This plate carries the head of a sprue picker and lets an operator turn it aside by 90 degrees, clockwise from above; 400 are needed a year. Measured from the middle of its top face: the column's flat foot, 140 by 120 mm, lies on it, drawn down by a 30 mm king pin on the axis whose 46 mm head bears underneath; the pin's circlip sweeps 41 mm, with its underside 4.2 mm below the face, and must keep the pin up while the column is off. An 8 mm spring pin in the column, at radius 94 mm and 180 degrees, has to find both end places; a 10 mm stop pin at radius 45 mm and 0 degrees reaches 6 mm down and ends the travel. Below, the plate joins a steel hollow post of 120 by 60 by 5 mm for good, and friction on top must resist up to 190 N m.

The plate has to be welded to a steel post, so it is S235: a laser-cut disc, faced and bored on the lathe. The top is ground after welding, because the weld pulls it.

Friction holds more torque the further out it acts. The middle is therefore relieved 0.5 mm deep over 110 mm, and the foot bears only on the rim outside that. The rim stays dry.

The disc is 210 mm across, which leaves 7 mm outside the two index holes at 180 and 90 degrees. They are reamed in a jig.

A quarter-circle groove, 10.3 mm wide and 7 deep, guides the stop pin with 1 mm to spare below it. It ends at radius 50, inside the relief, so it does not cut the rim. A 44 mm recess, 4.2 deep, takes the circlip, which rests on its floor. In 18 mm of plate that leaves 13.8 mm of bore for the king pin.

CAD program (CadQuery, mm):

```python
"""Turntable."""

import math
import cadquery as cq

LEAD_IN = 0.5


def polar(r, degrees):
    return r * math.cos(math.radians(degrees)), r * math.sin(math.radians(degrees))


TABLE_D, TABLE_T = 210, 18
KING_D = 30
CLIP_RECESS = (44, 4.2)
SWIVEL, INDEX_R, INDEX_D, STOP_R, STOP_D, GROOVE_DEPTH = 90, 94, 8, 45, 10, 7
TABLE_RELIEF = (110, 0.5)  # the column is clamped on the rim outside it, which is fitted dry: only the king pin is greased

half_width = (STOP_D + 0.3) / 2
inner, outer = STOP_R - half_width, STOP_R + half_width

# the groove that ends the swivel
groove = (
    cq.Workplane("XY")
    .moveTo(*polar(outer, -SWIVEL))
    .threePointArc(polar(outer, -SWIVEL / 2), polar(outer, 0))
    .threePointArc((STOP_R, half_width), polar(inner, 0))
    .threePointArc(polar(inner, -SWIVEL / 2), polar(inner, -SWIVEL))
    .threePointArc((-half_width, -STOP_R), polar(outer, -SWIVEL))
    .close()
    .extrude(-GROOVE_DEPTH)
)

result = (
    cq.Workplane("XY")
    .circle(TABLE_D / 2)
    .extrude(-TABLE_T)
    .cut(groove)
    .pushPoints([(0, 0)])
    .circle(TABLE_RELIEF[0] / 2)
    .cutBlind(-TABLE_RELIEF[1])
    .pushPoints([(0, 0)])
    .circle(CLIP_RECESS[0] / 2)
    .cutBlind(-CLIP_RECESS[1])
    .pushPoints([polar(INDEX_R, a) for a in (180, 180 - SWIVEL)])
    .cskHole(INDEX_D, INDEX_D + 2 * LEAD_IN, 90)
    .copyWorkplane(cq.Workplane("XY", origin=(0, 0, -CLIP_RECESS[1])))
    .pushPoints([(0, 0)])
    .cskHole(KING_D, KING_D + 2 * LEAD_IN, 90)
)
```
